On the forehead of a toy robot's helmet sits a crest with a pocket for a dark, glossy trim piece that looks like a headlamp. No light stands behind it. The pocket is 12.7 mm wide, with 1.4 mm corner radii at its upper edge, and has a flat floor. Its lower end is open. There the curved helmet rises through the floor: on the centre line it leaves the floor about 2 mm below the upper edge and stands 2.8 mm over it 5 mm below that edge. The crest's own face lies 2.8 mm over the floor at the upper edge and 5.1 mm at the lower end, which is 8.65 mm further down. Nothing may stick out that a child could pick at. Yearly need: 100,000.

It must look like glass and take knocks on the head, so it is injection moulded in smoked polycarbonate and cemented in.

The outline is 12.4 mm wide with 1.4 mm upper corners, which leaves 0.15 mm at the pocket's sides and top. The front is flat and stands 2.4 mm over the pocket's floor. At the upper edge that is 0.4 mm below the crest, and lower down it lies deeper, so there is no edge to pick at along the top and the sides. A straight lower edge would leave one: if it ended 2.7 mm short of the pocket's open end, with the front at 3 mm, the front would stand 1.5 mm and more over the bare helmet toward the corners, where a fingernail can catch. So the outline is drawn on down into the helmet, whose curve trims it. At the open end the helmet stands 2.4 mm over the floor at the piece's sides and more between them, so the flat front runs out on it over the whole width, just inside the pocket. A larger bevel wouldn't do: the helmet falls back toward the top, and a bevel of 45° would meet it almost at a right angle.

The back follows what is behind it: flat on the pocket's floor at the top, then hollowed to the helmet's curve, with 0.06 mm for cement on both. The piece therefore thins downward until it runs out on the helmet. It is about 4.3 mm high in the middle and 7.7 mm toward the sides, where it ends in two thin points that lie bedded in the cement. The front edge is bevelled by about 0.5 mm to catch the light.

CAD program (CadQuery, mm):

```python
"""Crest lens. X runs across, Y up from the ground under the robot, and Z forward from the seam between the helmet's halves.
The pocket's floor lies at Z = 17.5 and its upper edge at Y = 304.15."""

import math
import cadquery as cq

C = "curve"


def both(half):
    """A symmetric outline from its right half."""
    return (*half, *((-p[0], *p[1:]) for p in reversed(half) if p[0]))


def box(x0, y0, x1, y1, corner):
    """A rectangle as an outline, with round corners."""
    r = corner
    return ((x0 + r, y0), (x1 - r, y0), (x1, y0, C), (x1, y0 + r), (x1, y1 - r), (x1, y1, C), (x1 - r, y1),
            (x0 + r, y1), (x0, y1, C), (x0, y1 - r), (x0, y0 + r), (x0, y0, C))


DRAFT = 1.2
SEAT = 0.06
HELMET_SECTION = ((1, 0), (0.98, 0.45, C), (0.6, 0.88, C), (0, 1))  # across, out
HELMET_ROWS = ((261, 10.5, 18), (265, 16, 22), (271, 20.3, 24.3), (280, 21.8, 25.5), (288, 21.3, 25), (296, 17.8, 22.3), (302, 12.5, 18), (305.6, 6.5, 11))  # along, half width, out
LAMP_W = 6.2
LAMP_Z = (293.5, 304)  # the lower end lies inside the helmet, whose curve trims the piece
LAMP_SEAT = 17.5
LAMP_H = 20.2  # the flat front lies 0.3 below this, and runs out on the helmet inside the pocket


def wire(points, spots):
    """The closed wire through spots, curved where the points are marked."""
    ends = [i for i, p in enumerate(points) if len(p) == 2] + [len(points)]
    runs = [[*spots, spots[0]][a:b + 1] for a, b in zip(ends, ends[1:])]
    return cq.Wire.assembleEdges([cq.Edge.makeLine(*run) if len(run) == 2 else cq.Edge.makeBezier(run) for run in runs])


def outline(h, by=0):
    """The lens's outline at height h, moved outward all round."""
    points = box(-LAMP_W - by, LAMP_Z[0] - by, LAMP_W + by, LAMP_Z[1] + by, 1.4 + by)
    return wire(points, [cq.Vector(p[0], p[1], h) for p in points])


def bisect(values, limit):
    """How many of the rising values do not exceed the limit."""
    return sum(value <= limit for value in values)


def eased(rows, count=240):
    """Many rows, on curves that pass through the given ones and never overshoot them."""
    steps = [b[0] - a[0] for a, b in zip(rows, rows[1:])]
    rates = [[(v - u) / step for u, v in zip(a, b)] for a, b, step in zip(rows, rows[1:], steps)]
    inner = [[2 * p * q / (p + q) if p * q > 0 else 0 for p, q in zip(a, b)] for a, b in zip(rates, rates[1:])]
    slopes = [[1.5 * r - s / 2 for r, s in zip(rates[0], inner[0])], *inner, [1.5 * r - s / 2 for r, s in zip(rates[-1], inner[-1])]]
    out = []
    for i in range(count + 1):
        along = rows[0][0] + sum(steps) * i / count
        k = min(bisect([r[0] for r in rows], along), len(steps)) - 1
        t = (along - rows[k][0]) / steps[k]
        out.append([(1 - t) ** 2 * ((1 + 2 * t) * a + t * steps[k] * p) + t * t * ((3 - 2 * t) * b + (t - 1) * steps[k] * q)
                    for a, b, p, q in zip(rows[k], rows[k + 1], slopes[k], slopes[k + 1])])
    return out


def skin(half, rows, inset=0, sections=15):
    """The solid under the helmet's skin, or under a skin so far inside it. It reaches a little below the seam, and its ends have draft."""
    section = tuple(((1 - p[0]) / 2, *p[1:]) for p in both(half))
    rows = eased([(v, -w, w, h) for v, w, h in rows])
    run = [0]
    for a, b in zip(rows, rows[1:]):
        run.append(run[-1] + math.dist(a, b))
    picks = [rows[min(bisect(run, run[-1] * k / (sections - 1) - 1e-6), len(rows) - 1)][0] for k in range(sections)]
    rows = rows[::4]
    grid = [[cq.Vector(a + (b - a) * p[0], v, h * p[1]) for p in section] for v, a, b, h in rows]
    rails = []
    for i, row in enumerate(grid):
        ways = [b - a for a, b in zip(grid[max(i - 1, 0)], grid[min(i + 1, len(grid) - 1)])]
        moved = []
        for j, (spot, way) in enumerate(zip(row, ways)):
            m, n = ((row[k + 1] - row[k]).cross(way).normalized() for k in (max(j - 1, 0), min(j, len(row) - 2)))
            moved.append(spot - (m + n) * (inset / (1 + m.dot(n))))
        rails.append(moved)
    first, length, wires = rows[0][0], rows[-1][0] - rows[0][0], []
    for pick in picks:
        share = (pick - first) / length
        along, spots = pick + inset * (1 - 2 * share), []
        for rail in zip(*rails):
            k = min(max(bisect([p.y for p in rail], along), 1), len(rail) - 1)
            spots.append(rail[k - 1] + (rail[k] - rail[k - 1]) * ((along - rail[k - 1].y) / (rail[k].y - rail[k - 1].y)))
        for rim, next_to in ((0, 1), (-1, -2)):
            way = spots[next_to] - spots[rim]
            spots[rim] = spots[rim] - way * ((spots[rim].z + 1 + inset / 8) / way.z)
        lean = math.tan(math.radians(DRAFT)) * (1 - 2 * share)
        wires.append(wire(section, [cq.Vector(p.x, along + p.z * lean, p.z) for p in spots]))
    return cq.Solid.makeLoft(wires)


lens = cq.Solid.makeLoft([outline(LAMP_SEAT + SEAT), outline(LAMP_H - 0.9, -0.06), outline(LAMP_H - 0.3, -0.6)], True)
helmet = skin(HELMET_SECTION, HELMET_ROWS, -SEAT)

result = cq.Workplane(obj=lens).cut(cq.Workplane(obj=helmet))
```
